- Where it works: on a small crankshaft in a robot gearbox, between a needle cage and a tapered roller bearing. It must keep the needles from wandering into the tapered rollers.
- Shaft: 15.012 mm diameter. Under the washer it has a round-bottomed grinding undercut, 1 mm wide and 14.2 mm in diameter at the bottom, whose radius ends at 15.2 mm diameter on the eccentric's end.
- One side: the end of a 24 mm eccentric, offset 1.25 mm from the shaft. Its needles, 6 mm thick, run round it in a cage.
- Other side: the back of the tapered bearing's inner ring, 1 mm from the eccentric's end. It is pressed up and clamps the washer.
- Around it: a fixed bore of 35 mm, which the turning washer must not touch.
- The cage rubs lightly on it at up to 600 rpm, in grease.
- Four per gearbox, 20,000 a year.

A flat ring is enough, but it must be hard, as the needle cage rubs on it, and flat, as it sets the bearing square. Hard spring steel strip gives the first without heat treatment; the ring is blanked from it and ground flat to 1 mm.

The bore is 15.2 mm, so it slides over the journal with about 0.1 mm a side, and begins where the undercut's radius ends. The outside is 32 mm. On the eccentric's far side the needles begin 12 + 1.25 = 13.25 mm from the shaft's axis, so the 16 mm radius still overlaps them by 2.75 mm. It also leaves 1.5 mm to the fixed bore.

Both faces are alike, so it cannot be fitted the wrong way round. Tumbling takes off the burr that would otherwise hold the bearing off its seat. It must also round the bore's edges by 0.1 mm: with a sharp edge, a washer lying off centre by its play would ride about 0.009 mm up the undercut's radius and tilt the bearing.

The part in CadQuery (millimetres):

```python
"""Crank washer."""

import cadquery as cq

WASHER_D, WASHER_BORE, WASHER_T = 32, 15.2, 1
d = WASHER_D
bore = WASHER_BORE
thickness = WASHER_T

result = cq.Workplane("XY").circle(d / 2).circle(bore / 2).extrude(thickness)
```
